A module's swinging handle must stay shut until a finger frees it, and catch by itself when closed. Design the catch; 10,000 a year, indoors.

Datum: inner face of the steel ear that carries it (inward positive), the case's front face (forwards positive), and the peg's height.
- Ear: flat, from 3 to 27 mm behind the front, with 2.1 mm holes 16.5 and 22.5 mm behind.
- Way forward: an opening 9 mm high, up to 4 mm inward.
- Peg on the handle's arm: 3 mm across, 6.9 mm ahead of the front when shut, its tip 1.1 mm inward. It arrives from the front.
- The arm covers 2.6 to 11.2 mm ahead, its inner face 0.2 mm inward; the finger must reach past it.
- A fixed stop, 10 mm ahead, has its face 2.8 mm inward.
- Finger force under 30 N. A 100 N tug on the shut handle puts 226 N on the catch, forwards.

A single spring leaf does the work of catch, spring and button. It is stainless 301 strip, 0.5 mm thick and 8 mm wide, stamped and bent in a progressive die, and riveted through the two holes.

A window of 3.8 mm takes the peg with 0.4 mm play all round. Ahead of it the leaf bends 40° inward for 4 mm. This ramp starts beyond the peg's tip, so the closing peg pushes the leaf aside. Once shut, the arm itself keeps the leaf 0.2 mm aside, a light preload against rattle, and the peg still reaches right through the window. The end runs on to 18 mm as a finger pad, 6.8 mm ahead of the arm, with rounded corners.

Pressed to the stop, the leaf moves 2.3 mm there and about 2.1 mm at the window's front edge, against the 1.1 mm needed. With some 31 mm from rivet to finger, that takes about 5 N. At the front rivet's hole, where 5.9 mm of the width is left, it bends the root to 5 × 31 / 0.246 = 630 MPa, about two thirds of the 965 MPa at which full-hard 301 yields. The tug pulls along the leaf: 226 N over the 4.2 × 0.5 mm beside the window is 108 MPa.

The model, in CadQuery:

```python
"""Latch. x = 0 is the middle of the case, and the ear's inner face is x = -48.8 (inward is +x);
y = 0 is the peg's height and z = 0 the case's front face (forwards is +z)."""

from math import cos, radians, sin, tan
import cadquery as cq

WIDTH = 101.6
T = 1                                       # galvanised sheet
WALL = WIDTH / 2 - T                        # inside face of a side wall
NOSE = 11.2
EAR_LENGTH = 27
BAIL_BACK = 2.6
PIVOT_DEPTH = (BAIL_BACK + NOSE) / 2
LATCH_T = 0.5
LATCH_W = 8
LATCH_R = 2
RAMP = 4
RAMP_ANGLE = 40
LATCH_TIP = 18                              # the finger pad stands clear of the handle's arm
LATCH_RIVETS = (-22.5, -16.5)
RIVET_HOLE = 2.1
PEG_D = 3
PEG_PLAY = 0.4

y, a = -WALL + T + LATCH_T / 2, radians(RAMP_ANGLE)
pad_y, pad_z = y + RAMP * sin(a), NOSE + RAMP * cos(a)

# corners of the strip's two faces at the bends
h = LATCH_T / 2
m = h * tan(a / 2)
back = [(y - h, NOSE + m), (pad_y - h, pad_z + m)]
front = [(y + h, NOSE - m), (pad_y + h, pad_z - m)]


def bend_edges(body, points):
    """The edges across the strip at the given corners of its section."""
    return body.newObject([
        body.edges("|Y").edges(cq.selectors.NearestToPointSelector((x, 0, z))).val()
        for x, z in points
    ])


latch = (
    cq.Workplane("XZ")
    .polyline([
        (y - h, 1 - EAR_LENGTH), *back, (pad_y - h, LATCH_TIP),
        (pad_y + h, LATCH_TIP), *reversed(front), (y + h, 1 - EAR_LENGTH),
    ])
    .close()
    .extrude(LATCH_W / 2, both=True)
)
latch = bend_edges(latch, [back[0], front[1]]).fillet(LATCH_R + LATCH_T)
latch = bend_edges(latch, [front[0], back[1]]).fillet(LATCH_R)
latch = latch.faces(">Z").edges("|X").fillet(2.5)

peg_hole = (
    cq.Workplane("ZY", origin=(y, 0, 0))
    .center(PIVOT_DEPTH, 0)
    .rect(PEG_D + 2 * PEG_PLAY, PEG_D + 2 * PEG_PLAY)
    .extrude(LATCH_T, both=True)
    .edges("|X")
    .fillet(0.5)
)
rivet_holes = (
    cq.Workplane("ZY", origin=(y, 0, 0))
    .pushPoints([(depth, 0) for depth in LATCH_RIVETS])
    .circle(RIVET_HOLE / 2)
    .extrude(LATCH_T, both=True)
)

result = latch.cut(peg_hole).cut(rivet_holes)
```
